In a small leg drive, a toothed belt must turn a ball nut while the screw slides through it. This part joins belt, nut and bearings. Heights are from the belt's middle.

- Belt: 3 mm pitch, round teeth, 6 mm wide, driven by 14 teeth; 2:1 reduction. The motor pulley guides it only from below.
- Ball nut: body 16 mm across and 17 mm long, with an M14 × 1 nose 6 mm long. It hangs below and must end above −25 mm.
- Screw: 7.5 mm, passes right through.
- Bearings: two, 12 mm bore, from +8.5 to +20.5 mm, then a 2 mm spacer and an M12 × 1 nut 4 mm tall.
- Housing: underside at +6.5 mm, with a 21 mm opening.
- Load: 500 N along the axis both ways, 0.25 N m, 4,500 rpm with a reversal every step.
- 20 a year.

The drive reverses at every step, so the part should be light. It is 7075, at about a third of steel's density, and one piece, so no joint between teeth and sleeve can slip.

Bearing seat and M12 thread are turned first. Held by that seat, the part gets the nut's seat and thread, which keeps the nut true to the bearings. The 28 teeth are milled last.

The sleeve is 12 mm outside with an 8.5 mm bore, 0.5 mm clear of the screw all round. Its weakest section is the thread relief: π/4 × (10.6² − 8.5²) = 32 mm², or 16 MPa at 500 N.

The nut's body enters a 16.03 mm seat, which centres it better than its thread would. An M2.5 set screw through the bottom of a tooth groove locks the nose. A 29 mm flange above the teeth stops the belt from climbing.

CAD program (CadQuery, mm):

```python
"""Nut pulley. Teeth, flange and sleeve in one; the ball nut screws into its foot, and the lock nut onto the M12 x 1 thread at its top.
z points up, and the belt's middle lies at z = -37.5."""

import math
import cadquery as cq

PITCH = {2: 0.4, 2.5: 0.45, 3: 0.5, 4: 0.7, 5: 0.8, 9: 0.6, 12: 1, 14: 1}
BREAK, THREAD_LEAD_IN = 0.3, 0.6  # chamfers
BELT_Z = -37.5
BELT_PITCH = 3
PITCH_LINE = 0.38
NUT_TEETH = 28
PULLEY_W = 7
GROOVE_D = 1.9
GROOVE_SUNK = 0.3
TOOTH_TIP_R = 0.3
PULLEY_LOW, PULLEY_TOP = BELT_Z - PULLEY_W / 2, BELT_Z + PULLEY_W / 2
NUT_D = 16
NUT_THREAD = 14
NUT_NOSE_L = 6
NUT_SEAT, NUT_Z, NUT_LOCK_Z = NUT_D + 0.03, PULLEY_LOW + 1.5, BELT_Z + 1  # the pulley centres its body, and a set screw in a tooth's groove locks its nose
BEARING_IN = 12
BEARING_W = 6
BEARING_Z = -29
BEARING_TOP = BEARING_Z + 2 * BEARING_W
SLEEVE_FLANGE, SLEEVE_FLANGE_T, SLEEVE_HUB, SLEEVE_HUB_TOP = 29, 1, 18, BEARING_Z - 1  # the nut pulley is one piece with the sleeve that runs in the bearings
SLEEVE_BORE, SLEEVE_RELIEF, SLEEVE_SHOULDER, SLEEVE_TAPPED, SLEEVE_DRILLED = 8.5, 10.6, 15, NUT_NOSE_L + 0.3, NUT_NOSE_L + 2
SPACER_T = 2
LOCK_NUT_T = 4


def turned(points):
    """A solid of revolution about z through (radius, z) points."""
    return cq.Workplane("XZ").polyline(points).close().revolve(360, (0, 0), (0, 1))


SLEEVE_THREAD = BEARING_TOP + SPACER_T
SLEEVE_END = SLEEVE_THREAD + LOCK_NUT_T
SLEEVE_GROOVE = (SLEEVE_THREAD - 1.7, SLEEVE_THREAD - 0.2)  # the thread's relief lies under the spacer


def pulley_radius(teeth):
    return teeth * BELT_PITCH / math.tau - PITCH_LINE


def pulley_outline(teeth):
    """HTD 3M teeth: round grooves, and rounded tips."""
    return (
        cq.Sketch()
        .circle(pulley_radius(teeth))
        .parray(pulley_radius(teeth) - GROOVE_SUNK, 0, 360, teeth)
        .circle(GROOVE_D / 2, mode="s")
        .reset()
        .vertices()
        .fillet(TOOTH_TIP_R)
        .reset()
    )


seat, core, flange_top, (low, high) = BEARING_IN / 2, (NUT_THREAD - PITCH[NUT_THREAD]) / 2, PULLEY_TOP + SLEEVE_FLANGE_T, SLEEVE_GROOVE

teeth = cq.Workplane("XY", origin=(0, 0, PULLEY_LOW)).placeSketch(pulley_outline(NUT_TEETH)).extrude(PULLEY_W)
sleeve = turned([(0, PULLEY_TOP), (SLEEVE_FLANGE / 2, PULLEY_TOP), (SLEEVE_FLANGE / 2, flange_top), (SLEEVE_HUB / 2, flange_top), (SLEEVE_HUB / 2, SLEEVE_HUB_TOP),
                 (SLEEVE_SHOULDER / 2, SLEEVE_HUB_TOP), (SLEEVE_SHOULDER / 2, BEARING_Z), (seat, BEARING_Z), (seat, low), (SLEEVE_RELIEF / 2, low),
                 (SLEEVE_RELIEF / 2, high), (seat, high), (seat, SLEEVE_END - THREAD_LEAD_IN), (seat - THREAD_LEAD_IN, SLEEVE_END), (0, SLEEVE_END)])
bore = turned([(0, PULLEY_LOW), (NUT_SEAT / 2 + BREAK, PULLEY_LOW), (NUT_SEAT / 2, PULLEY_LOW + BREAK), (NUT_SEAT / 2, NUT_Z), (NUT_THREAD / 2, NUT_Z),
               (NUT_THREAD / 2, NUT_Z + SLEEVE_TAPPED), (core, NUT_Z + SLEEVE_TAPPED), (core, NUT_Z + SLEEVE_DRILLED), (SLEEVE_BORE / 2, NUT_Z + SLEEVE_DRILLED),
               (SLEEVE_BORE / 2, SLEEVE_END), (0, SLEEVE_END)])
lock_hole = cq.Workplane("YZ", origin=(0, 0, NUT_LOCK_Z)).circle(1.25).extrude(SLEEVE_FLANGE)  # M2.5

result = teeth.union(sleeve).cut(bore).cut(lock_hole)
```
